- Leads cooling air from an orbiting heat sink to a fixed fan in a laboratory shaker.
- Datum, in mm: inner face of the rear panel, mid-width, underside of the panel's foot; x right seen from the front, y forward, z up.
- Fan on the panel: 70 × 70, 25 deep, centre z 40. Its leads leave to the right at z 45.
- Panel holes for this part: 3.4 mm, at x ±44.5, z 9, for tapping screws 2.9 × 9.5. The panel is 1.5 thick.
- Heat sink: fins 82 wide, from z 48 to 73, closed below by a film down to z 47.5, and above by the sink's base, 112 wide and up to z 79, which ends flush with them. Their rear end moves between y 63 and 66, and 1.5 to either side. It must never be touched.
- Room: x ±42.9, z 2 to 78; within 10 of the panel and below z 16, x ±48.
- The sink is cut out at 80 °C. The part lies near mains wiring.
- 2,000 a year.

Between the fins and the fan, both height and level change, and one end moves. A thin funnel does this best as an injection moulding. I choose flame-retardant PC-ABS because mains wiring is near; it also bears the 80 °C at which the sink is cut out.

The first 33 mm are nearly straight and enclose the fan, with 8 mm of free space ahead of it. The floor starts at z 2.6 and the roof at z 77.6, which leaves the fan's front edge 0.43 mm below it and 0.65 mm above. With floor and roof each 0.4 mm nearer, only 0.03 and 0.25 mm would remain, less than fan frames and mouldings vary, and the duct might jam on it. The panel's bend into its foot reaches up to z 3, so the floor's lower edge at the panel has a chamfer of 0.5 mm. Then the floor climbs about 41 mm within 25 mm, up to the fins.

Sides and roof end at y 61, so 2 mm remain when the sink comes nearest. The floor runs on to y 68 as a lip. It reaches 2 to 5 mm in under the fins throughout the orbit, 1.3 mm below their film (1.06 mm at its two raised edges), and so limits the air drawn in from below.

Walls are 1.5 mm. Sides and roof taper by 1° toward the mouth for release. Two bosses beside the floor take the screws, and a notch lets the fan's leads out.

The model, in FreeCAD:

```python
"""Duct. A funnel through which the fan draws air from the fins; its lip reaches under them. Here y points up and z forward; the rear panel's inner face is at z = 0."""

import math
import FreeCAD as App
import Part
from FreeCAD import Vector

DUCT_SCREWS = [(-44.5, 9), (44.5, 9)]
DUCT_W, DUCT_T, DUCT_TOP, DUCT_MOUTH, DUCT_DRAFT, FAN_LEAD_UP = 84, 1.5, 77.6, 61, 1, 45
DUCT_FLOOR = [(0, 2.6), (33, 3.2), (58, 44.5), (68, 44.7)]  # ahead of the rear panel, and up from its foot
DUCT_CHAMFER = 0.5  # on the floor's lower edge at the panel


def tan(angle):
    return math.tan(math.radians(angle))


def prism(points, x0, x1):
    """The outline, given as (y, z) points, extruded from x0 to x1."""
    outline = [Vector(x0, y, z) for y, z in points]
    return Part.Face(Part.makePolygon(outline + outline[:1])).extrude(Vector(x1 - x0, 0, 0))


def duct_body(inset=0):
    sections = []
    for i, (z, floor) in enumerate(DUCT_FLOOR):
        off = inset + z * tan(DUCT_DRAFT)
        low, high = floor + inset, DUCT_TOP - off
        x = DUCT_W / 2 - off
        level = z - inset * tan(30) * (i in (1, 2))
        corners = [(-x, low), (x, low), (x, high), (-x, high), (-x, low)]
        sections.append(Part.makePolygon([Vector(cx, cy, level) for cx, cy in corners]))
    return Part.makeLoft(sections, True, True)


end, lip = DUCT_FLOOR[-1][0], DUCT_FLOOR[-1][1] + DUCT_T
bosses = [Part.makeCone(6.5 / 2, 6.5 / 2 - 9 * tan(1), 9, Vector(x, y, 0)) for x, y in DUCT_SCREWS]
holes = [Part.makeCylinder(2.3 / 2, 9, Vector(x, y, 0)) for x, y in DUCT_SCREWS]
duct = duct_body().multiFuse(bosses).removeSplitter()
for hole in holes:
    duct = duct.cut(hole)
duct = duct.cut(duct_body(DUCT_T))

mouth = [(lip + 0.1, end), (lip + 0.3, DUCT_MOUTH), (DUCT_TOP, DUCT_MOUTH), (DUCT_TOP, end)]
duct = duct.cut(prism(mouth, -DUCT_W, DUCT_W))

# way for the fan's leads
low, high, draft = FAN_LEAD_UP - 5 / 2, FAN_LEAD_UP + 5 / 2, 3 * tan(3)
leads = [(low, 0), (high, 0), (high - draft, 3), (low + draft, 3)]
duct = duct.cut(prism(leads, DUCT_W / 2 - 4, DUCT_W / 2 + 4))

# chamfer that clears the panel's bend into its foot
edge = DUCT_FLOOR[0][1]
chamfer = [(edge - 1, -1), (edge + 1 + DUCT_CHAMFER, -1), (edge - 1, 1 + DUCT_CHAMFER)]
duct = duct.cut(prism(chamfer, -DUCT_W, DUCT_W))

result = duct.removeSplitter()
Part.show(result)
```
